- Job: joins a spraying drone's arm to its rotor motor. Datum: rotor axis meets arm axis; x outward, z up.
- Arm tube: 35 mm, ends at x = -54. Two 4.5 mm leads, a 3 mm lead and an 8 mm hose come out of it into the pod. A lower half-clamp has M4 threads at x = -86 and -70, y = ±24.5.
- Bearings: 24 x 6 mm, at z = 9 to 15 and 28 to 34, with a 1 mm spring under the upper.
- Stator: 30 mm bore, 90 mm across, from z = 14; coils reach down to 11.5. Three 4.5 mm leads drop at x = -30. A 98 mm magnet ring turns above z = 14.
- Speed controller: 56 x 40 mm, from x = -20 to 36, top at z = 0.6, screws M3 at (0, ±26).
- Cover: 100 mm round with a chin toward the arm that ends at x = -53.5, below z = 0, screws M3 at (±21, ±30).
- Lamp window: 50 x 14 mm oval toward +x, centred on z = 0.
- Loads: 191 N upward, 8 N m about z, about 130 W of motor and controller heat, cooled by air from below.
- 12,000 a year.

The pod is structure, bearing housing and heat sink in one, and 12,000 a year justify a die. It is cast in A380 with 2.5 mm walls and 2° of draft. Bearing seats, stator seat, fin edges and screw holes are then machined. The casting's inside corners are still drawn sharp, which invites cracks in part and die. Before the die is cut, they need 1 mm radii where the tower's foot, ribs, fins and bosses meet the deck, where the rim meets deck and clamp, and where the clamp's flange and screw bosses meet its half pipe.

A 30 mm tower carries the stator outside and the bearings inside. Thrust pulls the lower bearing up against its shoulder, so that seat is a close one, a K6 transition fit. The upper seat is 24.01 mm, loose enough for the spring to slide the ring.

The deck is sunk to z = 10 inside a 13 mm rim. The coil ends lie in the hollow, which keeps the motor low on the arm.

Five fins under the deck are milled bare, and the controller lies on them with heat paste. Eight 8 mm windows let air on to the windings. The M3 holes are blind, so no screw can reach the coils.

I estimate 32 MPa beside the clamp at full thrust, a fifth of the yield, still to be tested.

CAD program (build123d, mm):

```python
"""Motor pod."""

import math
from build123d import *

DRAFT = 1  # degrees, where a call gives no other; the pod's walls have POD_DRAFT
CLEAR = {3: 3.4, 4: 4.5, 5: 5.5, 6: 6.6}  # ISO 273 clearance holes
TUBE_D = 35
TUBE_STOP = 54
POD_R, POD_WALL, POD_RIM, POD_DRAFT = 50, 2.5, 13, 2
POD_DECK, DECK_T, DECK_DRAFT = 10, 2.5, 15  # the deck is sunk in the rim, and the coils' lower ends lie in it
CLAMP_END, CLAMP_R, CLAMP_GAP, CLAMP_BOSS = -95, 20.5, 0.6, 8
CLAMP_SCREWS = [(x, y) for x in (-86, -70) for y in (-24.5, 24.5)]
CHIN_END = -53.5
CHIN_SIDE = 49.5
CHIN_ANGLE = 127
PORT_R = 10
PHASE_HOLE = 15
PHASE_X = -30
TOWER_D, TOWER_BORE, TOWER_LOW, TOWER_TOP, TOWER_STOCK = 30, 21, 9, 34, 0.6
BEARING_D = 24
BEARING_W = 6
FIXED_SEAT, FLOATING_SEAT, PRELOAD_H = 23.995, 24.01, 1  # K6 below, which takes the thrust; G6 above, over a wave spring
STATOR_D = 90
STATOR_Z = 14
COVER_SCREWS = [(x, y) for x in (-21, 21) for y in (-30, 30)]
POD_DRILLED, POD_TAPPED, SEAT_LEAD = 8.3, 7.5, 0.5  # the holes are blind, so that no screw reaches the coils
ESC_Z = 0.6
ESC_SCREWS = ((0, 26), (0, -26))
FINS, FIN_W, FIN_ENDS = (-16.5, -8, 0, 8, 16.5), 3.8, (-20, 38)  # the speed controller lies on their milled, bare edges with heat paste
WINDOW_D, WINDOW_R, WINDOWS = 8, 39, (40, 76, 104, 139)  # cooling air passes controller and fins, then goes up through these holes in the deck to the windings
LENS_W = 50
LENS_H = 14


def tan(degrees):
    return math.tan(math.radians(degrees))


def both_sides(points):
    """A plan's half at +y, in order of rising x, and its mirror image."""
    return [*((x, -y) for x, y in points), *reversed(points)]


def polar(r, degrees):
    return r * math.cos(math.radians(degrees)), r * math.sin(math.radians(degrees))


def round_about(r, angles):
    """Points at these angles from x, and their mirror images."""
    return [polar(r, a) for a in sorted({side * angle for angle in angles for side in (1, -1)})]


def post(d, z0, z1, at=(0, 0), draft=DRAFT, mode=Mode.ADD):
    """A round boss or core pin, d across at z0, that narrows toward z1."""
    narrow = d / 2 - abs(z1 - z0) * tan(draft)
    with Locations((*at, (z0 + z1) / 2)):
        if draft:
            Cone(*((d / 2, narrow) if z1 > z0 else (narrow, d / 2)), abs(z1 - z0), mode=mode)
        else:
            Cylinder(d / 2, abs(z1 - z0), mode=mode)


def bore(d, start, way, length, mode=Mode.SUBTRACT):
    """A plain hole, or with Mode.ADD a plain pin."""
    add(Solid.make_cylinder(d / 2, length, Plane(start, z_dir=way)), mode=mode)


def blind_hole(d, drill, start, way, depth, thread):
    """A tapped hole that ends in the drill's point."""
    bore(d, start, way, thread)
    bore(drill, start, way, depth)
    floor = Vector(start) + Vector(way) * depth
    add(Solid.make_cone(drill / 2, 0, drill / 2 / tan(59), Plane(floor, z_dir=way)), mode=Mode.SUBTRACT)


def outline(points, radius=0):
    with BuildSketch() as sketch:
        area = sum(a[0] * b[1] - a[1] * b[0] for a, b in zip(points, [*points[1:], points[0]]))
        Polygon(*(points if area > 0 else points[::-1]), align=None)
        if radius:
            fillet(sketch.vertices(), radius)
    return sketch.sketch


def box(x0, x1, y0, y1, radius=0):
    return outline([(x0, y0), (x1, y0), (x1, y1), (x0, y1)], radius)


def slot(length, width, angle=0):
    with BuildSketch() as sketch:
        SlotOverall(length, width, rotation=angle)
    return sketch.sketch


def drafted(plan, z0, z1, draft=DRAFT, mode=Mode.ADD):
    """The plan, true to size at z0, drawn toward z1 with draft."""
    extrude(Pos(0, 0, z0) * plan, abs(z1 - z0), dir=(0, 0, 1 if z1 > z0 else -1), taper=draft, mode=mode)


def gate_land(x, z, width, turn=0):
    """A flat pad on a drafted wall at x, which the gate is trimmed back to"""
    way = math.copysign(1, x)
    extrude(Rot(0, 0, turn) * Pos(0, 0, z) * box(x - way * 1.5, x + way * 0.1, -width / 2, width / 2), 3, dir=(0, 0, 1))


def along_arm(d, x0, x1, y=0, mode=Mode.ADD):
    add(Solid.make_cylinder(d / 2, x1 - x0, Plane((x0, y, 0), x_dir=(0, 1, 1), z_dir=(1, 0, 0))), mode=mode)


def half_pipe(front):
    """The upper half of the tube clamp, with its four screw bosses."""
    with BuildPart() as pipe:
        along_arm(2 * CLAMP_R, CLAMP_END - 1, front + 1)
        drafted(box(CLAMP_END, front, -30, 30), 0, 30, POD_DRAFT, Mode.INTERSECT)
        drafted(box(CLAMP_END + 2, CLAMP_SCREWS[-1][0] + 7, -27, 27, 3), 0, 3.5, POD_DRAFT)
        for x, y in CLAMP_SCREWS:
            drafted(Pos(x, y * 0.86) * slot(17, 10, 90), 0, CLAMP_BOSS, POD_DRAFT)
        split(bisect_by=Plane.XY.offset(CLAMP_GAP), keep=Keep.TOP)
    return pipe.part


def tube_seat(front):
    with BuildPart() as room:
        along_arm(TUBE_D, CLAMP_END - 5, front + 2)
        drafted(box(CLAMP_END - 10, front + 0.6, -30, 30), -1, 30, POD_DRAFT, Mode.INTERSECT)
    return room.part


def chin_plan(inset):
    """Runs from the end of the tube clamp to the pod's round."""
    u, v = polar(1, CHIN_ANGLE)
    return outline(both_sides([(x, (CHIN_SIDE - inset - u * x) / v) for x in (CHIN_END + 1.6 * inset, -POD_R / 2)]), 3)


def lens_window(play=0):
    """An oval across the seam between pod and cover."""
    with BuildPart() as window:
        extrude(Plane.YZ.offset(POD_R - 11) * slot(LENS_W - 2 * play, LENS_H - 2 * play), 20, dir=(1, 0, 0))
    return window.part


def lead_port():
    """The leads' way from the tube into the pod, under its deck."""
    with BuildPart() as port:
        along_arm(2 * PORT_R, -TUBE_STOP - 1, -POD_R + 8)
        split(bisect_by=Plane.XY.offset(POD_DECK - DECK_T), keep=Keep.BOTTOM)
    return port.part


machined = True

stock, under, seat = 0 if machined else TOWER_STOCK, POD_DECK - DECK_T, ESC_Z if machined else 0
with BuildPart() as pod:
    post(2 * POD_R, 0, POD_RIM, draft=POD_DRAFT)
    drafted(chin_plan(0), 0, POD_RIM, POD_DRAFT)
    add(half_pipe(-POD_R + 8))
    post(2 * POD_R + 2, 30, POD_RIM, draft=POD_DRAFT / 2, mode=Mode.SUBTRACT)
    post(STATOR_D, POD_RIM, POD_DECK, draft=DECK_DRAFT, mode=Mode.SUBTRACT)
    post(2 * (POD_R - POD_WALL), 0, under, draft=POD_DRAFT, mode=Mode.SUBTRACT)
    drafted(chin_plan(POD_WALL), 0, under, POD_DRAFT, Mode.SUBTRACT)
    gate_land(POD_R, 0, 8, 90)
    add(lens_window(), mode=Mode.SUBTRACT)
    add(tube_seat(-TUBE_STOP), mode=Mode.SUBTRACT)
    add(lead_port(), mode=Mode.SUBTRACT)
    post(TOWER_D + 6, POD_DECK, STATOR_Z, draft=POD_DRAFT)
    post(TOWER_D + 2 * stock + 0.8 * bool(stock), STATOR_Z, TOWER_TOP, draft=1.5 * DRAFT * bool(stock))
    for at in COVER_SCREWS:
        post(7.6, under, 0, at, POD_DRAFT)
    for at in ESC_SCREWS:
        post(7.6, under, seat, at, POD_DRAFT)
    for y in FINS:
        drafted(box(*FIN_ENDS, y - FIN_W / 2, y + FIN_W / 2), under + 0.5, seat, POD_DRAFT)
    with BuildPart(mode=Mode.PRIVATE) as rib:
        drafted(box(TOWER_D / 2 - 1, POD_R - 1.5, -1.6, 1.6), under + 0.5, under - 5, POD_DRAFT)
    for angle in (150, -150):
        add(rib.part, rotation=(0, 0, angle))
    post(TOWER_D - 1, 0, TOWER_LOW, draft=POD_DRAFT, mode=Mode.SUBTRACT)
    post(PHASE_HOLE, POD_DECK, under, (PHASE_X, 0), POD_DRAFT, Mode.SUBTRACT)
    for at in round_about(WINDOW_R, WINDOWS):
        post(WINDOW_D, POD_DECK, under, at, POD_DRAFT, Mode.SUBTRACT)
    middle = (TOWER_LOW + TOWER_TOP) / 2
    for end, d, depth in ((TOWER_TOP, FLOATING_SEAT, stock - BEARING_W - PRELOAD_H), (TOWER_LOW, FIXED_SEAT, BEARING_W - stock)):
        post(TOWER_BORE + 0.8, end, middle, draft=POD_DRAFT, mode=Mode.SUBTRACT)
        post(d - 2 * stock, end, end + depth, draft=POD_DRAFT * bool(stock), mode=Mode.SUBTRACT)
    if machined:
        for at in CLAMP_SCREWS:
            bore(CLEAR[4], (*at, 0), (0, 0, 1), CLAMP_BOSS)
        for at in (*COVER_SCREWS, *ESC_SCREWS):
            blind_hole(3, 2.5, (*at, 0), (0, 0, 1), POD_DRILLED, POD_TAPPED)
        for end, inward in ((TOWER_TOP, -1), (TOWER_LOW, 1)):
            post(BEARING_D + 2 * SEAT_LEAD, end, end + inward * SEAT_LEAD, draft=45, mode=Mode.SUBTRACT)

result = pod.part
```
